This part is the upper guard of a small indoor toy quadcopter, 200,000 a year, and lets air down to four 37 mm propellers that turn at z = 28 mm (ground z = 0), 32 mm from the centre at 45° to the x and y axes. It sits on the lower frame's flat rim at z = 29, outer radius 55, which offers four 1.3 mm holes, 2.4 deep, at radius 53.7 on the 45° lines, and eight 1.2 × 5 screws rising from seats at z = 27, at radius 52.5 and 7.5° to each side of the axes; it must also hold down four 5 mm round sensors that lie along the axes at z = 28, from radius 49.5 to 56. It may reach z = 60, must stop a 12 mm rod, takes 17 N on its top, and has to leave a mould without side cores.

The load and the airflow both ask for a thin arched web, so I mould a dome in ABS that falls from 54 mm at the hub to 35.5 mm near the rim. Four ribs 3.1 mm wide reach the hub, and four of 2.4 mm start at the first of five rings. The widest gap is about 9 mm along the slope, which stops the rod.

The web is 1.22 mm thick measured upright, which leaves about 1.03 mm square to the slope at the rim, with a 0.7 mm bead under each rib. If the main ribs alone carry 17 N, they see about 40 MPa, near where ABS yields, so the rings and the other ribs must share it, and this needs a test. The sprue stands on the hub and feeds the ribs evenly.

The rim's slots are open at the seam, so the mould draws straight. Pins of 1.1 mm locate the cage, 0.95 mm pilots take the screws, and a finger that ends at z = 30.5 keeps each sensor down.

The model, in build123d:

```python
"""Top cage."""

from functools import cache
from math import cos, radians, sin, sqrt
from build123d import *

SENSORS = (0, 90, 180, 270)
DRAFT = 1
HEIGHT = 54
RIM_R = 55
SEAM_Z = 29
HUB_R = 3.8
DOME = ((3.2, 53.85), (26, 48.7), (53.7, 35.5))  # radius and height, from the hub to the rim
LIP_R = 53.2
WEB = 1.22
RINGS = (11, 18.5, 26, 35.3, 44.7)
RING_W = 1.55
MAIN_RIB_W, SIDE_RIB_W = 3.1, 2.4
MAIN_BEAD_W, SIDE_BEAD_W, BEAD_H = 1.5, 1.3, 0.7
WINDOW_R, WINDOW_BLEND = 0.8, 0.35
GATE_RING_R = 1
SHOULDER_Z = 33.2
SLOT_Z, SLOT_ANGLE = 32.8, 21
BOSS_R, BOSS_ANGLE = 52.5, 7.5
BOSS_TOP = 33.6
PIN_R, PIN_D, PIN_L = 53.7, 1.1, 1.8
FINGER_R = 51.2
SENSOR_Z = 28
SLEEVE_D = 5
PILOT_D = 0.95
PILOT_L = 3.7
BASE = (Align.CENTER, Align.CENTER, Align.MIN)


def down(z):
    """A level sketch plane whose extrusions fall; its y runs the other way."""
    return Plane(origin=(0, 0, z), x_dir=(1, 0, 0), z_dir=(0, 0, -1))


def polar(r, angle):
    return r * cos(radians(angle)), r * sin(radians(angle))


def at_height(shape, z):
    """The level edges of a shape at one height."""
    return shape.edges().filter_by(lambda e: all(abs((e @ t).Z - z) < 1e-4 for t in (0, 0.3, 1)))


def lowered(points, drop):
    return [(r, z - drop) for r, z in points]


RIM_SCREWS = [polar(BOSS_R, a + side * BOSS_ANGLE) for a in SENSORS for side in (-1, 1)]


def four(quarter):
    return [quarter.rotate(Axis.Z, a) for a in SENSORS]


def meridian(angle):
    """The upright plane through the axis at that bearing."""
    return Plane.XZ.rotated((0, 0, angle))


def cage_windows():
    """The eleven openings between two main ribs, ring by ring."""
    with BuildSketch() as plan:
        Circle(LIP_R)
        for r in reversed(RINGS):
            Circle(r + RING_W / 2, mode=Mode.SUBTRACT)
            Circle(r - RING_W / 2)
        Circle(HUB_R, mode=Mode.SUBTRACT)
        with Locations((MAIN_RIB_W / sqrt(2), 0)):
            Rectangle(RIM_R, RIM_R, rotation=-45, align=Align.MIN, mode=Mode.INTERSECT)
        with Locations((RINGS[0], 0)):
            Rectangle(RIM_R, SIDE_RIB_W, align=(Align.MIN, Align.CENTER), mode=Mode.SUBTRACT)
        fillet(plan.vertices(), WINDOW_R)
    return plan.sketch


def bead_section(start):
    """The side view of the bead that stiffens a rib from below."""
    with BuildSketch(Plane.XZ) as side:
        with BuildLine():
            upper = ThreePointArc(lowered(DOME, WEB / 2))
            lower = ThreePointArc(lowered(DOME, WEB + BEAD_H))
            Polyline(upper @ 0, (0, HEIGHT - WEB / 2), (0, (lower @ 0).Y), lower @ 0)
            Polyline(upper @ 1, (RIM_R - 0.7, SHOULDER_Z + 0.4), (RIM_R - 0.7, SHOULDER_Z - 0.2), lower @ 1)
        make_face()
        Rectangle(2 * start, 3 * HEIGHT, mode=Mode.SUBTRACT)
    return side.sketch


def cage_quarter():
    """From one main rib to the next, with a sensor's rib in the middle."""
    lip_under = DOME[2][1] - WEB
    with BuildPart() as quarter:
        with BuildSketch(meridian(-45)):
            with BuildLine():
                dome = ThreePointArc(DOME)
                under = ThreePointArc(lowered(DOME, WEB))
                shoulder = TangentArc(dome @ 1, (RIM_R, SHOULDER_Z), tangent=dome % 1)
                Polyline(shoulder @ 1, (RIM_R - 0.07, SEAM_Z), (RIM_R - 1.03, SEAM_Z), (RIM_R - 1.12, SHOULDER_Z + 0.7), under @ 1)
                Polyline(under @ 0, (2, (under @ 0).Y), (2, HEIGHT - 0.06))
                RadiusArc((2, HEIGHT - 0.06), dome @ 0, 36)
            make_face()
        revolve(axis=Axis.Z, revolution_arc=90)
        # Screw bosses beside the sensor
        with Locations([(x, y, SEAM_Z) for x, y in RIM_SCREWS[:2]]):
            Cone(1.55, 1.68, lip_under + 0.5 - SEAM_Z, align=BASE)
            Cone(PILOT_D / 2, PILOT_D / 2 - 0.05, PILOT_L, align=BASE, mode=Mode.SUBTRACT)
            Cone(PILOT_D / 2 + 0.15, PILOT_D / 2 - 0.02, 0.3, align=BASE, mode=Mode.SUBTRACT)
        # Windows; their walls are one web high and draw without draft
        extrude(down(HEIGHT) * cage_windows(), amount=HEIGHT - BOSS_TOP, mode=Mode.SUBTRACT)
        # Slots of the rim
        with BuildSketch(down(SLOT_Z)):
            with PolarLocations(0, 2, -22.5, 90):
                Polygon((0, 0), polar(60, -SLOT_ANGLE / 2), polar(60, SLOT_ANGLE / 2), align=None)
        extrude(amount=SLOT_Z - SEAM_Z, mode=Mode.SUBTRACT)
        # Bead under the sensor's rib, and the finger and notch that hold the sensor down
        extrude(bead_section(RINGS[0]), amount=SIDE_BEAD_W / 2, both=True)
        with BuildSketch(down(DOME[2][1] + 0.8)):
            with Locations((FINGER_R, 0)):
                Rectangle(1.9, 1.7)
        extrude(amount=DOME[2][1] + 0.8 - SENSOR_Z - SLEEVE_D / 2, taper=DRAFT)
        with Locations((RIM_R, 0, SENSOR_Z)):
            Cylinder(SLEEVE_D / 2 + 0.02, 4, rotation=(0, 90, 0), mode=Mode.SUBTRACT)
    return quarter.part


def main_bead():
    """The bead under a main rib, ending in a post with a locating pin."""
    with BuildPart() as bead:
        extrude(bead_section(1.6), amount=MAIN_BEAD_W / 2, both=True)
        with BuildSketch(down(SHOULDER_Z + 1.6)):
            with Locations((PIN_R - 0.25, 0)):
                Rectangle(1.8, 2.2)
        extrude(amount=SHOULDER_Z + 1.6 - SEAM_Z, taper=DRAFT)
        with Locations((PIN_R, 0, SEAM_Z - PIN_L)):
            Cylinder(PIN_D / 2, PIN_L, align=BASE)
        chamfer(at_height(bead, SEAM_Z - PIN_L), 0.2)
    return bead.part


@cache
def make_top_cage():
    hub_under = DOME[0][1] - WEB
    with BuildPart() as cage:
        with BuildSketch(Plane.XZ):  # the hub's middle, with a ring round its gate and a hollow boss under it
            Polygon((0, HEIGHT), (GATE_RING_R, HEIGHT), (2, HEIGHT - 0.06), (2, hub_under), (2.3, hub_under), (2.1, hub_under - 3.5), (1.2, hub_under - 3.5), (1.1, hub_under), (0, hub_under), align=None)
            with Locations((GATE_RING_R, HEIGHT + 0.05)):
                Circle(0.22, mode=Mode.SUBTRACT)
        revolve(axis=Axis.Z)
        add(four(cage_quarter()))
        add(four(main_bead().rotate(Axis.Z, 45)))
        crowns = cage.faces().filter_by(lambda face: len(face.inner_wires()) == 2 * len(RINGS) + 1).group_by(Axis.Z)[-1]
        fillet([edge for crown in crowns for window in crown.inner_wires() for edge in window.edges()], WINDOW_BLEND)
    return cage.part


result = make_top_cage()
```
